This is the base of a benchtop soldering machine, 400 a year. Positions are x/y in mm from the middle of its front edge.

- Feet, M5, 6 high: ±178/20, ±178/290.
- Column: M6 at −4/135, −4/149; 4 mm dowels at −4/126.5, −4/157.5.
- Front plate: M5 at −150/121, −76/121; dowels at −132/121, −94/121.
- Cabinet, M4 threads: 21 and 189/140 and 270.
- Station, M4 threads: 57 and 153/149 and 249.
- Valve-box leg, M4 threads: −186/225, −186/270.
- Jig, M4 screws from above: −60/52, −60/74.
- Fan bar, M3 screws from above: −38/130.5, −24/130.5.

The cabinet reaches x 200 and y 305. The iron can press the jig at −80/74 with up to 247 N, and the column is then pulled up as hard. Stay under 4 kg and inside a 460 × 420 bench place.

The neighbours need a flat face of about 400 × 310. In steel 10 thick that is 9.7 kg; in 6061 it is 3.3 kg, so I use aluminium tooling plate, milled and powder-coated.

The thrust and the column's pull are 102 mm apart and form a couple of 247 × 102 mm = 25 N m. Over a strip only 100 wide, 10 mm of plate sees about 15 MPa.

Column, front plate, cabinet, station and leg are screwed from below, so their heads go into counterbores and the top stays clear. The M6 heads are sunk only 3 mm. That leaves 7 mm of plate in their grip, and the 3 mm that stands out is covered by the 6 mm feet. The jig, fan bar and feet screw into threads right through the plate. Dowel holes are reamed 7 deep for a press fit.

The front corners are clipped by 15 and the top edge is rounded to 1.5, where the operator's wrists rest.

CAD program (CadQuery, mm):

```python
"""Base."""

import math
import cadquery as cq

CLEARANCE = {4: 4.5, 5: 5.5, 6: 6.6}
COUNTERBORE = {4: 8, 5: 9.5, 6: 11}
DRILL_POINT, LEAD_IN = 140, 0.4


def grid(first, second):
    """The four corners of a centred rectangle."""
    return [(a * first / 2, b * second / 2) for a in (-1, 1) for b in (-1, 1)]


BASE_W, BASE_D, BASE_T, BASE_CLIP, BASE_CORNER, BASE_EDGE = 400, 310, 10, 15, 6, 1.5
FEET = [(x, BASE_D / 2 + y) for x, y in grid(356, 270)]
DOWEL_TIGHT = 3.97
DOWEL_DEPTH = 7
WORK_X = -80
JIG_X = -85
JIG_Y = 44
JIG_SLOT_YS = (8, 30)
JIG_SCREW_X = 25
ROD_Y = 142
COLUMN_X = -4
COLUMN_SCREW_YS = (-7, 7)
COLUMN_DOWEL_YS = (-15.5, 15.5)
PLATE_Y = 116
PLATE_T = 10
PLATE_SCREW_XS, PLATE_DOWEL_XS = (-70, 4), (-52, -14)
LIP_HOLE = 11
FAN_X = -36
FAN_T = 10
FAN_BLOCK = 9  # the bar behind its lower screws
FAN_BLOCK_SCREWS = [(x, FAN_BLOCK / 2) for x in (-2, 12)]
CABINET_X = 105
CABINET_Y = 112
CABINET_W = 190
STATION_Y = 12
STATION_D = 150
STATION_FEET = [(x, STATION_D / 2 + y) for x, y in grid(96, 100)]  # longer screws through its feet hold it to the base
CABINET_SCREW_YS = (28, 158)
BOX_X = -197
BOX_Y = 208
LEG_SCREW_YS = (17, 62)
COLUMN_SCREWS = [(COLUMN_X, ROD_Y + y) for y in COLUMN_SCREW_YS]
PLATE_SCREWS = [(WORK_X + x, PLATE_Y + PLATE_T / 2) for x in PLATE_SCREW_XS]
HOUSING_SCREWS = ([(CABINET_X + side * (CABINET_W / 2 - LIP_HOLE), CABINET_Y + y) for side in (-1, 1) for y in CABINET_SCREW_YS]
                  + [(BOX_X + LIP_HOLE, BOX_Y + y) for y in LEG_SCREW_YS])
STATION_SCREWS = [(CABINET_X + x, CABINET_Y + STATION_Y + y) for x, y in STATION_FEET]
DOWELS = [(COLUMN_X, ROD_Y + y) for y in COLUMN_DOWEL_YS] + [(WORK_X + x, PLATE_Y + PLATE_T / 2) for x in PLATE_DOWEL_XS]
JIG_SCREWS = [(JIG_X + JIG_SCREW_X, JIG_Y + y) for y in JIG_SLOT_YS]
FAN_SCREWS = [(FAN_X + x, PLATE_Y + FAN_T + y) for x, y in FAN_BLOCK_SCREWS]


def bores(d, spots, depth):
    """Round cutters rising from the underside."""
    return cq.Workplane("XY", origin=(0, 0, -BASE_T)).pushPoints(spots).circle(d / 2).extrude(depth)


base = (
    cq.Workplane("XY", origin=(0, BASE_D / 2, -BASE_T))
    .box(BASE_W, BASE_D, BASE_T, centered=(True, True, False))
    .edges("|Z and <Y").chamfer(BASE_CLIP)
    .edges("|Z").fillet(BASE_CORNER)
    .faces(">Z").edges().fillet(BASE_EDGE)
)

# Clearance holes, counterbored from below
for m, spots, sunk in (
    (6, COLUMN_SCREWS, 3),  # half sunk, for a long grip
    (5, PLATE_SCREWS, 5.5),
    (4, HOUSING_SCREWS + STATION_SCREWS, 4.5),
):
    base = base.cut(bores(CLEARANCE[m], spots, BASE_T)).cut(bores(COUNTERBORE[m], spots, sunk))

# Threaded holes, right through
for m, spots in ((5, FEET), (4, JIG_SCREWS), (3, FAN_SCREWS)):
    base = base.cut(bores(m, spots, BASE_T))

# Reamed dowel holes from the top, with a lead-in and the drill's point
r = DOWEL_TIGHT / 2
dowel_hole = (
    cq.Workplane("XZ")
    .polyline([
        (0, 0),
        (r + LEAD_IN, 0),
        (r, -LEAD_IN),
        (r, -DOWEL_DEPTH),
        (0, -DOWEL_DEPTH - r / math.tan(math.radians(DRILL_POINT / 2))),
    ])
    .close()
    .revolve(360, (0, 0), (0, 1))
)
for x, y in DOWELS:
    base = base.cut(dowel_hole.translate((x, y, 0)))

result = base
```
